Please design the shaft of a flooded thruster motor. It guides the rotor and holds it back when the thrust reverses, with 50 N along the axis; the driving torque doesn't pass through it. It turns at up to 3,700 rpm in sea water, with no grease.

Everything is measured from the tail-side face of the rotor's hub, toward the nose. That hub has a 4 mm bore, 8 mm long, with a 0.3 mm chamfer at the face, which is 7.3 mm across; the shaft is bonded in and must not pull through toward the nose. Two polymer bushes of 4 mm bore lie at 8 to 14 mm and 49.75 to 55.75 mm. A locking collar, 4 mm bore, sits from 55.95 to 63.95 mm, with an M3 set screw at its middle that must not raise a burr on the running diameter. Quantity: 3,000 a year.

Stainless 316 stands sea water without a coating that the bushes would wear off. The piece is turned from bar, then its journal is ground to 3.95 mm. That gives 0.05 mm of play for water in the 4 mm bushes, and the same room for the bond in the hub.

A head 6 mm across and 1.5 mm thick stops on the hub's face, so reversed thrust doesn't rest on glue alone. Outside the hub's chamfer it bears on about 11.6 mm², and 50 N gives 4.3 MPa.

The shaft is 64.5 mm long under the head, just past the collar. Its last 7 mm carry a flat, 1.6 mm from the axis, for the set screw. Any burr stays below the running diameter, so the collar comes off and the shaft can be drawn through the bushes without scoring them. Both ends are chamfered by 0.3 mm.

The part in build123d (millimetres):

```python
"""Shaft."""

import functools
from build123d import *

LEAD_IN = 0.3
SHAFT_D = 4
JOURNAL_D = SHAFT_D - 0.05
SHAFT_HEAD = (6, 1.5)
SHAFT_L = 64.5  # under its head
SHAFT_FLAT, SHAFT_FLAT_L = 0.4, 7
ON_FACE = (Align.CENTER, Align.CENTER, Align.MIN)
UNDER_FACE = (Align.CENTER, Align.CENTER, Align.MAX)


@functools.cache
def make_shaft():
    """Ground for two 4 mm bushes; its head stops on the tail-side face of the rotor's hub and takes the thrust astern."""
    with BuildPart() as shaft:
        Cylinder(JOURNAL_D / 2, SHAFT_L, align=ON_FACE)
        Cylinder(SHAFT_HEAD[0] / 2, SHAFT_HEAD[1], align=UNDER_FACE)
        rims = shaft.edges().filter_by(GeomType.CIRCLE).sort_by(Axis.Z)
        chamfer([rims[0], rims[-1]], LEAD_IN)
        with Locations((SHAFT_D / 2 - SHAFT_FLAT, 0, SHAFT_L)):
            Box(SHAFT_D, SHAFT_D, SHAFT_FLAT_L, align=(Align.MIN, Align.CENTER, Align.MAX), mode=Mode.SUBTRACT)
    return shaft.part


result = make_shaft()
```
